- Transparent side guard that keeps a patient's arm and trunk on a treatment couch. Staff lift it out upward.
- Datum: floor of the slot in its base, at the base's foot end; lengths run toward the head.
- Base: 804 mm long, slot 8.2 mm wide and 29 mm deep. Cross pins of 5 mm at 32 and 772 mm, 14 mm up.
- Mattress top: 38 mm up. The guard must stand at least 90 mm above it beside the trunk.
- Head support: its edge runs through (1,045, −18), (1,144, 94) and (1,160, 244), rounded by 200 mm at the middle point. The guard must reach close to it.
- Handle: 193 mm long from 575 mm, its foot 45 mm up. Its groove laps the guard by 10 mm at both ends and below, and is glued to it.
- Strip: aluminium, 8 mm thick and 16 mm high, glued to the guard's outer face from 5 to 804 mm, its lower edge 29 mm up.
- Load: 200 N sideways at the top edge.
- 80 a year.

Clear, flat and cut to a free outline: 8 mm acrylic sheet, laser-cut, with no further forming. Being flat, one shape serves both sides of the couch.

Sheet sold as 8 mm may be 0.4 mm thicker or thinner, cast sheet still more, and the slot is only 8.2 mm wide: use only sheet that measures 7.8 to 8.1 mm. Laser cutting leaves stress in the edges, which then craze under glue and alcohol wipes, so the cut guard is annealed at about 80 °C for four hours and cooled slowly before anything is glued to it.

The lower edge stands on the slot's floor. Two slots, 6 mm wide and open below, drop over the cross pins, so the guard is located lengthwise and still lifts straight out.

The top rises from the foot to about 220 mm beside the shoulders. The head end follows the head support a few millimetres away and reaches 350 mm beyond the base. An opening 173 mm wide, open at the top, receives the handle. There is also a small hooked notch in the top edge.

Strength is reckoned with the head end free. The worst push is then 200 N there, 350 mm beyond the base. On the 220 mm high section at the base's end it gives 70,000/2,347 = 30 MPa, less than half of what acrylic bears. The handle must sit firmly in its opening to pass this on. If its glue lets go, a slanting section 129 mm long, from the opening past the strip's end to the lower edge, bears the push alone: 200 × 370/1,373 = 54 MPa, over three quarters of what acrylic bears.

A free head end would also give far too much: 200 × 350³/(3 × 3,000 × 9,387) = about 100 mm. An arm could slip out there, or be pinched against the head support as the guard springs back. So the head support's designer is asked for a forked lug on each side, from 150 to 210 mm up, close under the top edge where the push comes. It is open above and below; its cheeks are 6 mm thick, stand 9 mm apart and lap the guard's head edge by 25 mm. The guard is not released for use without it. Held at both ends, the guard bends 200 × 350³/(48 × 3,000 × 9,387) = about 6 mm under a push midway. Its head edge leans toward the head all the way up and carries nothing thicker than the sheet, so it still lifts straight out.

CAD program (build123d, mm):

```python
"""Guard, in the couch's coordinates: the brief's datum lies at y = -1990, z = 696; y runs toward the head, z up, and x = 0 is the middle of the sheet."""

from functools import cache
from build123d import *

GUARD_T = 8
GUARD_Y = (-1985, -836)
GUARD_Z = 696
GUARD_BASE_Y = (-1990, -1186)
GUARD_BASE_W = 24
GUARD_BASE_TOP = 725
GUARD_TOP = [(-1976, 815, 25), (-1600, 884, 1800), (-1130, 921, 2500), (-836, 914, 8)]
GUARD_STRIP, GUARD_NOTCH = (8, 16), (-1515, -1466, 838)
GUARD_PIN_D = 5
GUARD_PIN_Y = 370
GUARD_PIN_Z = 710
HANDLE_Y = (-1415, -1222)
HANDLE_LAP = 10
CRADLE_ARM = [(-830, 940, 0), (-846, 790, 200), (-945, 678, 40)]
SIDES = (1, -1)


def outline(corners):
    """A face from corners (u, v) or (u, v, radius)."""
    face = Face(Wire.make_polygon([c[:2] for c in corners]))
    if face.normal_at().Z < 0:
        face = Face(Wire.make_polygon([c[:2] for c in corners[::-1]]))
    for c in corners:
        if len(c) > 2 and c[2]:
            face = face.fillet_2d(c[2], [face.vertices().sort_by_distance(c[:2])[0]])
    return face


def prism(face, axis, span):
    """A face of the drawing plane drawn out along X (the face is y, z), Y (x, z) or Z (x, y)."""
    a, b = sorted(span)
    plane, way = {"X": (Plane.YZ.offset(a), (1, 0, 0)), "Y": (Plane.XZ.offset(-a), (0, 1, 0)), "Z": (Plane.XY.offset(a), (0, 0, 1))}[axis]
    return Solid.extrude(plane * face, Vector(way) * (b - a))


def window(u, v, radius):
    return outline([(u[0], v[0], radius), (u[1], v[0], radius), (u[1], v[1], radius), (u[0], v[1], radius)])


def grown(span, by):
    return span[0] - by, span[1] + by


GUARD_BASE_MID = sum(GUARD_BASE_Y) / 2
GUARD_PINS = [(GUARD_BASE_W / 2 - 3, s * GUARD_PIN_Y, GUARD_PIN_Z) for s in SIDES]
HANDLE_POST_Z = GUARD_BASE_TOP + GUARD_STRIP[1]


@cache
def guard_face():
    (y0, y1, z), (_, (knee_y, knee_z, knee_r), (toe_y, toe_z, _)) = GUARD_NOTCH, CRADLE_ARM
    with BuildSketch() as pane:
        add(outline([(GUARD_Y[0], GUARD_Z), (toe_y + 9, GUARD_Z), (knee_y - 4, knee_z + 1, knee_r - 4), *GUARD_TOP[::-1]]))  # the head edge leans toward the head all the way up, to lift out of the head support's fork
        add(outline([(y0, z, 4), (y1, z, 4), (y1, 930), (y1 - 14, 930), (y1 - 14, 885, 20)]), mode=Mode.SUBTRACT)
        add(window(grown(HANDLE_Y, -HANDLE_LAP), (HANDLE_POST_Z + HANDLE_LAP, 950), 4), mode=Mode.SUBTRACT)
        with Locations(*((GUARD_BASE_MID + y, GUARD_Z) for _, y, _ in GUARD_PINS)):
            SlotCenterToCenter(2 * (GUARD_PIN_Z - GUARD_Z), GUARD_PIN_D + 1, rotation=90, mode=Mode.SUBTRACT)
    return pane.face()


with BuildPart() as guard:
    add(prism(guard_face(), "X", (-GUARD_T / 2, GUARD_T / 2)))

result = guard.part
```
